The part is the pressure tube of a nitrogen balancer that helps lift a robot's arm.

- Gas pressure: 120 bar at rest, 230 bar at worst, with a pressure cycle at every arm movement.
- A bronze guide piston slides in it and needs an Ø80 bore.
- A screwed plug closes each end. The plugs' shoulders are 365 mm apart. From each shoulder inward come an M85 × 2 thread 28 mm long, then a sealing land for Ø82 from 34 to 54 mm.
- An O-ring of 76 × 3.5 on each plug, in a groove of Ø76.4, seals about 42 mm in.
- Design each thread for the full gas force on Ø82, 121 kN.
- A guard tube with a Ø104 bore slides over the outside.
- Factory air, 0 to 45 °C. Yearly need: 150.

Honed cylinder tube, Ø100 × Ø80 in S355, already has the bore that the piston needs. Only the two ends are then bored and threaded on the lathe. The Ø100 outside leaves 2 mm all round inside the guard.

The highest hoop stress is at the sealing land, where the bore opens to Ø82: 23 × (50² + 41²) / (50² - 41²) = 117 MPa, a third of the yield strength. The threads lie outside the O-rings and see no gas pressure. Their section, between Ø85 and Ø100, carries 121 kN over 2,180 mm², or 56 MPa.

Both ends are identical, so one program cuts them. Each mouth steps down from thread to land to bore. The plug's land therefore passes the thread, and a short cone leads the O-ring into place. The cone alone opens only to Ø83, while the O-ring stands at 76.4 + 2 × 3.5 = Ø83.4 in its groove and would scrape over a sharp edge there. That edge therefore has a smooth radius of 0.5 mm, which opens the mouth to Ø83.8. The O-ring brushes the thread's crests on its way in, so these must be deburred and greased.

The part in FreeCAD (millimetres):

```python
"""Barrel."""

import FreeCAD as App
import Part
from FreeCAD import Vector

BARREL_D, BARREL_BORE, BARREL_FROM, BARREL_TO, BARREL_THREAD = 100, 80, 125, 490, 85


def turned(profile):
    """Feature: corners (radius, height) revolved about the z axis."""
    points = [Vector(r, 0, z) for r, z in profile]
    face = Part.Face(Part.makePolygon(points + points[:1]))
    return face.revolve(Vector(0, 0, 0), Vector(0, 0, 1), 360)


THREAD_LENGTH = 28
SEAL_LAND = 54
SEAL_D = 82
BARREL_LENGTH = BARREL_TO - BARREL_FROM
BARREL_MOUTH = [(BARREL_THREAD / 2 + 1, 0), (BARREL_THREAD / 2, 1), (BARREL_THREAD / 2, THREAD_LENGTH + 4),
                (SEAL_D / 2 + 0.5, THREAD_LENGTH + 4),
                (SEAL_D / 2, THREAD_LENGTH + 6), (SEAL_D / 2, SEAL_LAND),
                (BARREL_BORE / 2, SEAL_LAND + 2)]
outside = [(BARREL_D / 2, 0), (BARREL_D / 2, BARREL_LENGTH)]
inside = BARREL_MOUTH + [(r, BARREL_LENGTH - z) for r, z in BARREL_MOUTH[::-1]]

barrel = turned(outside + inside[::-1])

# rounded, so that the O-ring isn't cut on its way in
seal_edges = [e for e in barrel.Edges
              if isinstance(e.Curve, Part.Circle) and abs(e.Curve.Radius - (SEAL_D / 2 + 0.5)) < 1e-6]
result = barrel.makeFillet(0.5, seal_edges)
Part.show(result)
```
